A tachogenerator's armature needs a carrier that slides on the rear of a motor shaft and locks there without play, at up to 3000 rpm. Measured from its front end, where it stops against a 10 mm shaft shoulder, the shaft seat is 7.98 mm in diameter and 34 mm long, with a flat 3.5 mm from the axis for an M3 × 4 set screw centred at 3 mm; a lamination stack of 11 mm bore sits from 9 to 17 mm, and a commutator of 10.5 mm bore from 23 to 34 mm, both bonded. The winding's front head starts at 5.3 mm and leaves 17 mm diameter free; 3,000 armatures are built a year.

Everything here is round and must run true to the bore, so the hub is turned, in free-cutting brass C360. It also takes a clean M3 thread.

The front collar is 16 mm in diameter and 6 mm long. Its wall is 4 mm, so the whole set screw lies inside it and nothing stands out to catch the winding. One screw on the shaft's flat fixes both the angle and the axial place.

A 14 mm shoulder from 6 to 9 mm stops the stack and stays under the winding's head. Behind it the seats are 10.94 and 10.44 mm, each 0.06 mm under its bore for adhesive. They step down rearward, so stack and commutator both slide on from that end. The thinnest wall is 1.2 mm, enough because the bonded parts load it only lightly. The 8 mm bore later takes a mandrel for skimming the commutator.

The part in build123d (millimetres):

```python
"""Tacho hub."""

from math import cos, radians, sin
from types import SimpleNamespace
from build123d import *

BOND = 0.06
LEAD_IN = 0.3
KEY_ANGLE = 180  # set screw
TACHO_STACK = SimpleNamespace(at=163, length=8, d=30, bore=11, tooth=1.5, root=9, top=13.8, neck=14.2, mouth=1)
TACHO_COMMUTATOR = SimpleNamespace(at=177, length=11, d=20, bore=10.5, gap=0.4, core=8.5, foot=7.6, neck_w=0.7, foot_w=1, undercut=0.4)
TACHO_SEAT_D = 8
TACHO_HUB_AT, TACHO_COLLAR_D, TACHO_COLLAR_L, TACHO_SHOULDER_D = 154, 16, 6, 14
SET_SCREW_D = 3
TACHO_HUB_END = TACHO_COMMUTATOR.at + TACHO_COMMUTATOR.length
TACHO_HUB_STEPS = [
    (TACHO_COLLAR_D, 0, TACHO_COLLAR_L),
    (TACHO_SHOULDER_D, TACHO_COLLAR_L, TACHO_STACK.at - TACHO_HUB_AT),
    (TACHO_STACK.bore - BOND, TACHO_STACK.at - TACHO_HUB_AT, TACHO_COMMUTATOR.at - TACHO_HUB_AT),
    (TACHO_COMMUTATOR.bore - BOND, TACHO_COMMUTATOR.at - TACHO_HUB_AT, TACHO_HUB_END - TACHO_HUB_AT),
]
ON_BASE = (Align.CENTER, Align.CENTER, Align.MIN)


def polar(r, angle, z=0):
    return (r * cos(radians(angle)), r * sin(radians(angle)), z)


def radial(r, angle, z):
    """The plane that looks outward at that place, with its x along the shaft."""
    return Plane(polar(r, angle, z), x_dir=(0, 0, 1), z_dir=polar(1, angle))


def rims(part, *places):
    """The round edges at each (diameter, z)."""
    circles = part.edges().filter_by(GeomType.CIRCLE)
    return [e for e in circles for d, z in places if abs(2 * e.radius - d) < 1e-3 and (e.arc_center - Vector(0, 0, z)).length < 1e-3]


def stepped(steps, bore=0):
    """Half the section of a stepped shaft."""
    return [(bore / 2, steps[0][1]), *[(d / 2, z) for d, *ends in steps for z in ends], (bore / 2, steps[-1][2])]


length = TACHO_HUB_END - TACHO_HUB_AT
with BuildPart() as hub:
    with BuildSketch(Plane.XZ):
        Polygon(*stepped(TACHO_HUB_STEPS, TACHO_SEAT_D), align=None)
    revolve(axis=Axis.Z)
    chamfer(rims(hub, (TACHO_COLLAR_D, 0), (TACHO_SEAT_D, 0), (TACHO_HUB_STEPS[-1][0], length)), LEAD_IN)
    with Locations(radial(0, KEY_ANGLE, TACHO_COLLAR_L / 2)):
        Cylinder(SET_SCREW_D / 2, TACHO_COLLAR_D, align=ON_BASE, mode=Mode.SUBTRACT)

result = hub.part
```
